- The piece that a crawler's tether plug screws onto. It swings on a pin in a fork at the tail, and the dead machine is hauled out by it: 500 N along its axis.
- Datum: the pin's axis.
- Fork: 6.1 mm between its cheeks, floor 6.3 mm below the pin. The cheeks reach 12 mm out to the rear, from 3.5 mm below the pin downward.
- Pin: 6 mm, pressed in and turning with this part. It is hollow, and a cross hole at its middle lets out two 0.4 mm wires and air.
- Swing: from level, pointing to the rear, to upright, where it must stop by itself. When level, the hull lies 8 mm below the pin.
- Plug: needs 5 mm of male M14 x 1 thread at the mouth. A contact insert, 10 mm across and 4 mm long, sits 3 mm inside.
- Sewage and grit. 60 a year.

At 500 N, in sewage and with a thread that is used daily, I choose stainless 316. It is turned first, then the tongue is milled.

The tongue is 6 mm thick and rounded to 6 mm about the pin. Beside the pin 2 x 3 x 6 = 36 mm² remain, so the pull makes 14 MPa.

The 15 mm barrel begins 12.4 mm from the pin, which clears the cheeks by 0.4 mm when the connector lies level. Its radius of 7.5 mm keeps it 0.5 mm off the hull.

For the stop, the tongue has a small heel on its front side, 6.3 mm below the pin. Upright, the heel stands on the fork's floor; towards level it lifts away.

A 3 mm way leads wires and air from the pin to the insert's 10 mm bore. The mouth comes out 25 mm from the pin, with a relief behind the thread.

CAD program (build123d, mm):

```python
"""Tether connector. Axis Z, pivot along Y; the mouth has the tether plug's M14 x 1 thread. Upright, the tongue's heel stands on the fork's floor."""

import math
from build123d import *

LEAD_IN = 0.3
YOKE_FLOOR = -6.3
TONGUE_W = 6
TONGUE_R = 6
BARREL_D = 15
CONNECTOR_L = 25
PIN_D = 6
HEEL = (-3, -1.5)
TONGUE_L = 12.4
CONNECTOR_FLOOR = 18
TETHER_THREAD = 14
TETHER_THREAD_L = 5
WAY_D = 3
CONTACT_D = 10
STANDING = (Align.CENTER, Align.CENTER, Align.MIN)


def polar(radius, angle):
    return radius * math.cos(math.radians(angle)), radius * math.sin(math.radians(angle))


def touching(point, radius, side):
    """Where a line from the point touches the circle about the origin; side is +1 for the tangent that lies anticlockwise."""
    return polar(radius, math.degrees(math.atan2(point[1], point[0]) + side * math.acos(radius / math.hypot(*point))))


def half_section(*corners):
    """The half section of a turned piece from corners (r, z); a third number chamfers that corner."""
    points = []
    for before, corner, after in zip(corners[-1:] + corners[:-1], corners, corners[1:] + corners[:1]):
        here = Vector(corner[:2])
        points += [here + (Vector(other[:2]) - here).normalized() * corner[2] for other in (before, after)] if len(corner) > 2 else [here]
    return Plane.XZ * Face(Wire.make_polygon(points))


def rods(points, way, d, length, mode=Mode.ADD):
    with Locations(*[Plane(origin=point, z_dir=way) for point in points]):
        Cylinder(d / 2, length, align=STANDING, mode=mode)


def holes(points, way, d, depth, lead_in=0.0):
    rods(points, way, d, depth, Mode.SUBTRACT)
    if lead_in:
        with Locations(*[Plane(origin=point, z_dir=way) for point in points]):
            Cone(d / 2 + lead_in, d / 2, lead_in, align=STANDING, mode=Mode.SUBTRACT)


shoulder, barrel, thread, thread_end = TONGUE_L, BARREL_D / 2, TETHER_THREAD / 2, CONNECTOR_L - TETHER_THREAD_L
heel = [(x, YOKE_FLOOR) for x in HEEL]
with BuildPart() as part:
    revolve(half_section(
        (0, YOKE_FLOOR), (barrel, YOKE_FLOOR), (barrel, thread_end - 1.6, LEAD_IN), (thread - 0.7, thread_end - 1.6), (thread - 0.7, thread_end), (thread, thread_end), (thread, CONNECTOR_L, 0.6),
        (CONTACT_D / 2, CONNECTOR_L, LEAD_IN), (CONTACT_D / 2, CONNECTOR_FLOOR), (WAY_D / 2, CONNECTOR_FLOOR), (WAY_D / 2, 0), (0, 0)), Axis.Z)
    with BuildSketch(Plane.XZ):
        with Locations((0, shoulder)):
            Rectangle(20, 20, align=(Align.CENTER, Align.MAX))
        with Locations((0, 10)):
            SlotCenterToCenter(20, 2 * TONGUE_R, rotation=90, mode=Mode.SUBTRACT)
        Polygon((0, 0), touching(heel[0], TONGUE_R, -1), *heel, touching(heel[1], TONGUE_R, 1), align=None, mode=Mode.SUBTRACT)
    extrude(amount=10, both=True, mode=Mode.SUBTRACT)
    for side in (-1, 1):
        with Locations((0, side * (TONGUE_W / 2 + 5), shoulder - 10)):
            Box(20, 10, 20, mode=Mode.SUBTRACT)
    holes([(0, -TONGUE_W / 2, 0)], (0, 1, 0), PIN_D, TONGUE_W)

result = part.part
```
